A robot's cables climb an open cast trough behind its pedestal. This part closes the trough and carries the swivel gland through which the cables leave upward. Datum: the gland's axis and the flat top of the trough's rim.

- Rim: 70 mm wide overall, open 46 mm between its edges. It runs level from 37 mm ahead of the axis to a corner 67 mm behind it, falls at 36° to a corner 199 mm behind, then drops plumb. The corners are rounded to 67 and 97 mm.
- The pedestal's top lies 270 mm below the datum.
- M4 threads in the rim, 28 mm either side of the middle: 26 mm ahead, 36 mm behind, 68 mm down the slope from the first corner, and 163 and 253 mm below the datum.
- Gland: M40 thread with a locknut. It brings about 3 N m of bending from the conduit. Round its axis the trough is widened to 56 mm diameter, 10 mm deep, to make room for the locknut.
- Gland and cover must be earthed by a wire inside, ending on an M4 stud.
- Indoor use; 500 a year.

The rim curves in one direction only, so a flat strip can follow it. I laser-cut the strip with its holes from DC01 sheet and roll the two bends to the rim's radii. A moulded cover would need a tool and could not earth the gland.

The gland sets the thickness. Beside its 40.4 mm hole, 29.6 mm of the 70 mm width is left. At 2.66 mm thick, 3 N m gives 3,000 / (29.6 × 2.66² / 6) = 86 MPa. Sheet of 1.9 mm would reach 168, too close to the yield of this soft steel.

Ten 4.5 mm holes match the rim's threads. A 4 mm hole, 35 mm behind the gland's axis, takes a pressed-in earth stud. The underside stays free of paint round gland and stud, so that both make contact. The strip ends 1 mm above the casting's ledge, which is level with the pedestal's top, so it rests on the rim alone.

CAD program (FreeCAD, mm):

```python
"""Bracket cover. The origin is on the gland's axis at the floor, 608 mm below the flat top of the rim; x points to the rear."""

import math
import FreeCAD as App
import Part
from FreeCAD import Vector

CLEAR = {3: 3.4, 4: 4.5, 5: 5.5, 6: 6.6, 8: 9, 10: 10.5, 12: 12.5}
HEAVY_SHEET = 2.66
FOOT_T = 20
COLUMN_H = 300
COLUMN_TOP = FOOT_T + COLUMN_H
TOP_T = 18
BASE_TOP = COLUMN_TOP + TOP_T
STUD_D = 4
PANEL_HOLE_PLAY = 0.4
BRACKET_NOSE, BRACKET_TOP, BRACKET_KNEE, BRACKET_REAR, BRACKET_SLOPE = -37, 608, 67, 199, 36
BRACKET_R1 = 67
BRACKET_R2 = 97
BRACKET_RIM_W = 70
BRACKET_ELBOW = BRACKET_TOP - (BRACKET_REAR - BRACKET_KNEE) * math.tan(math.radians(BRACKET_SLOPE))
STRAP_SCREW_Y = 28
STRAP_TOP_SCREWS, STRAP_SLOPE_SCREW, STRAP_REAR_SCREWS = (-26, 36), 68, (445, 355)  # x; down the slope from the knee; heights
GLAND_THREAD = 40
GLAND_STUDS = [(35, 0), (-24, -24)]


def place(x, y, z, tilt=0):
    return App.Placement(Vector(x, y, z), App.Rotation(Vector(0, 1, 0), tilt))


def on_rear(points, x):
    """Places on an upright face that looks along +x, from (y, height) points."""
    return [place(x, y, z, 90) for y, z in points]


def bore(spot, d, depth):
    """A drill along the z axis of its place, 1 mm longer than the hole at both ends."""
    drill = Part.makeCylinder(d / 2, depth + 2, Vector(0, 0, -1))
    return drill.transformed(spot.toMatrix())


def along_rim(width, thickness, start, end):
    """Bends a sheet over the bracket's rim, from x = start down to the height end."""
    y = -width / 2
    knee = Vector(BRACKET_KNEE - BRACKET_R1 * math.tan(math.radians(BRACKET_SLOPE / 2)), y, BRACKET_TOP - BRACKET_R1)
    elbow = Vector(BRACKET_REAR - BRACKET_R2, y, BRACKET_ELBOW - BRACKET_R2 * math.tan(math.radians((90 - BRACKET_SLOPE) / 2)))

    def bend(centre, radius, first, last):
        # angles from upright towards the rear
        angles = [math.radians(a) for a in (first, (first + last) / 2, last)]
        return [centre + Vector(radius * math.sin(a), 0, radius * math.cos(a)) for a in angles]

    def rim(over):
        a = Vector(start, y, BRACKET_TOP + over)
        b = bend(knee, BRACKET_R1 + over, 0, BRACKET_SLOPE)
        c = bend(elbow, BRACKET_R2 + over, BRACKET_SLOPE, 90)
        d = Vector(BRACKET_REAR + over, y, end)
        return [
            Part.LineSegment(a, b[0]).toShape(),
            Part.Arc(*b).toShape(),
            Part.LineSegment(b[2], c[0]).toShape(),
            Part.Arc(*c).toShape(),
            Part.LineSegment(c[2], d).toShape(),
        ]

    nose_end = Part.LineSegment(Vector(start, y, BRACKET_TOP + thickness), Vector(start, y, BRACKET_TOP)).toShape()
    rear_end = Part.LineSegment(Vector(BRACKET_REAR, y, end), Vector(BRACKET_REAR + thickness, y, end)).toShape()
    section = Part.Face(Part.Wire(rim(0) + [rear_end] + rim(thickness)[::-1] + [nose_end]))
    return section.extrude(Vector(0, width, 0))


STRAP_SPOTS = [
    *[place(x, 0, BRACKET_TOP) for x in STRAP_TOP_SCREWS],
    place(BRACKET_KNEE, 0, BRACKET_TOP, BRACKET_SLOPE) * place(STRAP_SLOPE_SCREW, 0, 0),
    *on_rear([(0, z) for z in STRAP_REAR_SCREWS], BRACKET_REAR),
]
STRAP_SCREWS = [spot * place(0, side * STRAP_SCREW_Y, 0) for spot in STRAP_SPOTS for side in (1, -1)]
STRAP_END = BASE_TOP + 1

strap = along_rim(BRACKET_RIM_W, HEAVY_SHEET, BRACKET_NOSE, STRAP_END)
holes = [bore(spot, CLEAR[4], HEAVY_SHEET) for spot in STRAP_SCREWS]
holes.append(bore(place(0, 0, BRACKET_TOP), GLAND_THREAD + PANEL_HOLE_PLAY, HEAVY_SHEET))
holes += [bore(place(x, y, BRACKET_TOP), STUD_D, HEAVY_SHEET) for x, y in GLAND_STUDS[:1]]
strap = strap.cut(holes)

result = strap
Part.show(result)
```
